A drone's motor sits on a flat plate above the end of a 20 mm carbon tube, with a second plate below the tube. Both plates are 31 mm wide. I need the pieces between them that grip the tube: one shape, four per arm, 12,000 a year.

They stand at two stations, 25 mm either side of the motor axis, one piece above the tube and one below. M2.5 screws run through plates and pieces, 12.5 mm either side of the tube's axis, and squeeze the stack. The motor's M3 screw heads, 3 mm high on 0.5 mm washers, hang below the upper plate and must clear the tube. Thrust is 30 N a motor, pulling the upper plate away from the tube. Keep them light.

At 12,000 a year a mould pays, and glass-filled nylon grips carbon without cutting into it. The load is small: 30 N over two stations.

The tube's centre is 13.7 mm from the plate: 10 mm for the tube's radius and 3.7 for the motor's 3.5 mm of head and washer. The piece itself stops at 13.4 mm, so two halves leave a 0.6 mm gap and the screws squeeze the tube rather than the nylon.

It is 5 mm thick along the tube and 30 mm wide, just inside the plates. The 2.7 mm screw holes leave about 1.1 mm of wall toward the tube. Two pockets, 2 × 3.5 mm and 4.7 deep, open in the plate face and keep the thick shoulders from sinking.

The mould parts at the plate face. Sides, holes and pockets all carry draft, and the same half serves above and below.

CAD program (FreeCAD, mm):

```python
"""Tube clamp. Half a clamp: the plate lies on z = 0, the tube runs along x at z = CLAMP_H."""

import math

import FreeCAD as App
import Part
from FreeCAD import Vector

M25, M3 = 2.5, 3.0
CLEAR = {M25: 2.7, M3: 3.2}
DRAFT = 1.0
ARM_D = 20.0
MOTOR_SCREWS = (50.0, 25.0)
HEAD_ROOM = 3.7  # between tube and motor plate, for the motor's M3 cap screws (ISO 4762) on their washers
CLAMP_W, CLAMP_H, CLAMP_T, CLAMP_GAP = 30.0, ARM_D / 2 + HEAD_ROOM, 5.0, 0.6
CLAMP_CORE_Y, CLAMP_CORE = 8.0, (2.0, 3.5, 4.7)  # pockets that keep the walls even


def both_sides(x, y):
    return sorted({(x, y), (x, -y)})


def rounded_rectangle(width, depth, radius, z):
    """A closed wire at height z, centred on the z axis."""
    cx, cy = width / 2 - radius, depth / 2 - radius
    corners = [(cx, cy, 0), (-cx, cy, 90), (-cx, -cy, 180), (cx, -cy, 270)]
    arcs = [Part.makeCircle(radius, Vector(x, y, z), Vector(0, 0, 1), a, a + 90) for x, y, a in corners]
    edges = []
    for i, arc in enumerate(arcs):
        following = arcs[(i + 1) % 4]
        edges += [arc, Part.makeLine(arc.Vertexes[-1].Point, following.Vertexes[0].Point)]
    return Part.Wire(edges)


def drafted_block(width, depth, radius, height, draft):
    """A rounded block on z = 0 whose walls lean inwards by the draft angle."""
    inset = height * math.tan(math.radians(draft))
    bottom = rounded_rectangle(width, depth, radius, 0)
    top = rounded_rectangle(width - 2 * inset, depth - 2 * inset, radius - inset, height)
    return Part.makeLoft([bottom, top], True, True)


def clamp_pins():
    """What the mould's core leaves empty in a clamp half: two drafted screw holes and two pockets."""
    height = CLAMP_H - CLAMP_GAP / 2
    top_r = CLEAR[M25] / 2
    bottom_r = top_r + height * math.tan(math.radians(0.6 * DRAFT))
    pins = [Part.makeCone(bottom_r, top_r, height, Vector(x, y, 0))
            for x, y in both_sides(0, MOTOR_SCREWS[1] / 2)]
    pocket = drafted_block(*CLAMP_CORE[:2], 0.6, CLAMP_CORE[2], DRAFT)
    pins += [pocket.translated(Vector(x, y, 0)) for x, y in both_sides(0, CLAMP_CORE_Y)]
    return pins


clamp = drafted_block(CLAMP_T, CLAMP_W, 1, CLAMP_H - CLAMP_GAP / 2, 0.6 * DRAFT)
tube = Part.makeCylinder(ARM_D / 2, 2 * CLAMP_T, Vector(-CLAMP_T, 0, CLAMP_H), Vector(1, 0, 0))
clamp = clamp.cut(tube)
for pin in clamp_pins():
    clamp = clamp.cut(pin)

result = clamp
Part.show(result)
```
